- Holds a microscope's condenser on the optical axis and joins it to the slide that lifts it. The condenser must come out downward, without tools.
- Datum: x right and y back from the optical axis, z up from the stage's top. From here it moves 7 up and 5 down.
- Condenser: 36.95 mm across from z = -36 to -22, with a 44 mm shoulder facing up at z = -36. Below that it widens to 58 mm, down to z = -50. Three screw heads on it stand out to a 31.6 mm radius at z = -42.5, one of them 25° left of straight back.
- It is clamped by an M3 thumbscrew from the right at z = -31.
- Slide: face at y = 36.7, 26 mm wide, z = -79 to -20, with M3 threads at x = ±6.5, z = -73 and x = 0, z = -52. Its screws are M3 x 10 with pan heads, 5.6 mm across and 2.4 mm high.
- The stage's underside is at z = -9.5.
- Load: a 5 N hand on the condenser.
- Visible from the front; wiped with 70% ethanol. 4,000 a year.

The carrier is a ring held out in front of an upright plate. Milled from solid, most of the metal would be cut away; at 4,000 a year a die pays, so it is cast in A380 and painted. Only the bore, back and screw holes are machined.

The ring is bored to 37 mm, which leaves the condenser 0.05 mm of play. It is 10 mm high and ends at z = -36, where the condenser's shoulder meets it, so the condenser always returns to the same height. The 4.4 mm wall holds the thumbscrew's thread.

The plate's front stands at y = 30.2, just clear of the condenser's 29 mm radius. The condenser's rear screw head, 25° to the left, clears it by 1.3 mm; turned straight back, that head would strike the plate. It is 6.5 mm thick and 55 mm tall and reaches all three of the slide's threads. Its front has 1° of draft, so shallow counterbores give the screw heads square seats. The pan heads stand out to y = 29.3 and let the condenser past by 0.3 mm; 3 mm cap heads would catch it.

A 4 mm web joins ring and plate. Two ribs under it, 9.5 mm deep with the web, stiffen it against a hand pressing on the condenser, so the web itself can stay thin.

The casting's thickest section is the plate, 7.8 mm at the top before its back is machined. Pores may form there, but 5 N at the condenser's front edge bends the plate to less than 2 MPa. The die must core the ring's hole, leaving about 0.5 mm a side for boring; the model cuts the whole bore from a solid disc.

The model, in FreeCAD:

```python
"""Condenser carrier."""

import math
import FreeCAD as App
import Part
from FreeCAD import Vector

BRACKET_W = 48
RING_TOP = -26
CARRIER_Y = 36.7
LEFT = Vector(-1, 0, 0)
BACK = Vector(0, 1, 0)
DOWN = Vector(0, 0, -1)
SIDES = (-1, 1)


def tan(angle):
    return math.tan(math.radians(angle))


def rect(x0, x1, y0, y1, z, r=0):
    """A rectangular wire at height z; r rounds its corners."""
    if not r:
        return Part.makePolygon([Vector(x0, y0, z), Vector(x1, y0, z), Vector(x1, y1, z), Vector(x0, y1, z), Vector(x0, y0, z)])
    m = r * (1 - math.sqrt(0.5))
    a, b = Vector(x0 + r, y0, z), Vector(x1 - r, y0, z)
    c, d = Vector(x1, y0 + r, z), Vector(x1, y1 - r, z)
    e, f = Vector(x1 - r, y1, z), Vector(x0 + r, y1, z)
    g, h = Vector(x0, y1 - r, z), Vector(x0, y0 + r, z)
    curves = [
        Part.LineSegment(a, b),
        Part.Arc(b, Vector(x1 - m, y0 + m, z), c),
        Part.LineSegment(c, d),
        Part.Arc(d, Vector(x1 - m, y1 - m, z), e),
        Part.LineSegment(e, f),
        Part.Arc(f, Vector(x0 + m, y1 - m, z), g),
        Part.LineSegment(g, h),
        Part.Arc(h, Vector(x0 + m, y0 + m, z), a),
    ]
    return Part.Wire([curve.toShape() for curve in curves])


def slab(x0, x1, y0, y1, start, end, draft, r=0):
    """A rectangular block between two heights; draft narrows it toward the end."""
    inset = abs(end - start) * tan(draft)
    wide = rect(x0, x1, y0, y1, start, r)
    narrow = rect(x0 + inset, x1 - inset, y0 + inset, y1 - inset, end, r - inset if r else 0)
    return Part.makeLoft([wide, narrow], True, True)


def hole(at, along, d, depth):
    """A round cutter that starts 0.5 outside the surface."""
    return Part.makeCylinder(d / 2, depth + 0.5, at - along * 0.5, along)


CARRIER_SCREWS = [(x * 6.5, z) for x, z in ((-1, -73), (1, -73), (0, -52))]
CONDENSER_CLAMP = hole(Vector(23, 0, RING_TOP - 5), LEFT, 3, 6)
CARRIER_HOLES = [hole(Vector(x, CARRIER_Y - 6.5, z), BACK, d, depth) for d, depth in ((6, 1.5), (3.4, 8)) for x, z in CARRIER_SCREWS]


def carrier_casting():
    bracket = slab(-BRACKET_W / 2, BRACKET_W / 2, CARRIER_Y - 6.5, CARRIER_Y + 1.3, RING_TOP, -81, 1, 1.5)
    parts = [slab(-16, 16, 10, CARRIER_Y - 3, RING_TOP, RING_TOP - 4, 2)]
    for x in SIDES:
        parts.append(slab(x * 13 - 2, x * 13 + 2, 14, CARRIER_Y - 3, RING_TOP, RING_TOP - 9.5, 2))
    parts.append(Part.makeCone(23, 23 - 10 * tan(1.5), 10, Vector(0, 0, RING_TOP), DOWN))
    return bracket.multiFuse(parts).removeSplitter()


p = carrier_casting()
p = p.cut(Part.makeCylinder(37 / 2, 12, Vector(0, 0, RING_TOP - 11)))
p = p.cut(Part.makeBox(60, 45 - CARRIER_Y, 90, Vector(-30, CARRIER_Y, -90)))
for tool in [CONDENSER_CLAMP, *CARRIER_HOLES]:
    p = p.cut(tool)

result = p.removeSplitter()
Part.show(result)
```
